The rotor core of a six-pole motor carries two rows of six magnets, end to end. The rows must stand 10° apart, which smooths the torque. There's money for one die only.

The magnets are 4 mm thick arcs that sit on a 68 mm cylinder with 0.05 of glue. Neighbours in a row leave a gap of 4.2 mm between their parallel sides, and they need something to place them by when they are glued. The core sits on a 34 h6 shaft, with glue, and on a 10 mm key that stands 3 mm out of the shaft. Peak torque is 24 N m, top speed 4,500 rpm. A light rotor is welcome, as the axis starts and stops all day. 345,000 sheets a year.

One die has to serve both rows. The answer is to set the magnet pattern 5° off the keyway's centreline: sheets in the rear half of the stack are turned over, which puts them 5° off the other way, 10° in all.

The sheet is 0.35 mm M270-35A, stamped, 68 mm across. Six nibs, 4 mm wide and 1 mm high, stand in the gaps between the magnets and leave 0.1 mm a side. They place the magnets for gluing and are low enough to leak little flux.

The bore is 34.1 mm, for 0.05 of glue. The keyway is 10.04 wide and 3.3 deep, so the key touches on its sides and not on top.

Six 7 mm holes on a 52 mm circle save some weight. They lie under the middle of each pole, where the flux divides and the ring carries least of it. At least 4.5 mm of steel is left outside them.

The model, in CadQuery:

```python
"""Rotor lamination. A gap between its poles stands half the skew off the keyway; the rear half of the stack is turned over."""

import cadquery as cq

BOND = 0.05  # room for adhesive or resin, a side
SHEET_T = 0.35
SLOTS = 18
POLES, ROTOR_CORE_D, ROTOR_BORE = 6, 68, 34
NIB_W, NIB_H, NIB_R = 4, 1, 0.3
LIGHTENING_D, LIGHTENING_CIRCLE = 7, 52
SKEW = 180 / SLOTS  # between the two rows of magnets; with their crowns it leaves 0.2 N m of cogging, peak to peak
ROTOR_KEY = (10, 8, 70, 5, 3.3)  # DIN 6885 A: width, height, length, depth in the shaft, depth in the hub

ROTOR_HOLE = ROTOR_BORE + 2 * BOND
ROTOR_KEYWAY = [(side * (ROTOR_KEY[0] / 2 + 0.02), ROTOR_BORE / 2 + rise) for side, rise in ((1, -3), (1, ROTOR_KEY[4]), (-1, ROTOR_KEY[4]), (-1, -3))]

# nibs place the magnets
nibs = (
    cq.Workplane("XY")
    .polarArray(ROTOR_CORE_D / 2, 180 / POLES + SKEW / 2, 360, POLES)
    .rect(2 * NIB_H, NIB_W)
    .extrude(SHEET_T)
    .edges("|Z")
    .fillet(NIB_R)
)

keyway = cq.Workplane("XY").polyline(ROTOR_KEYWAY).close().extrude(SHEET_T).edges("|Z").fillet(0.3)

lightening = (
    cq.Workplane("XY")
    .polarArray(LIGHTENING_CIRCLE / 2, SKEW / 2, 360, POLES)
    .circle(LIGHTENING_D / 2)
    .extrude(SHEET_T)
)

result = (
    cq.Workplane("XY")
    .circle(ROTOR_CORE_D / 2)
    .circle(ROTOR_HOLE / 2)
    .extrude(SHEET_T)
    .union(nibs)
    .cut(lightening)
    .cut(keyway)
)
```
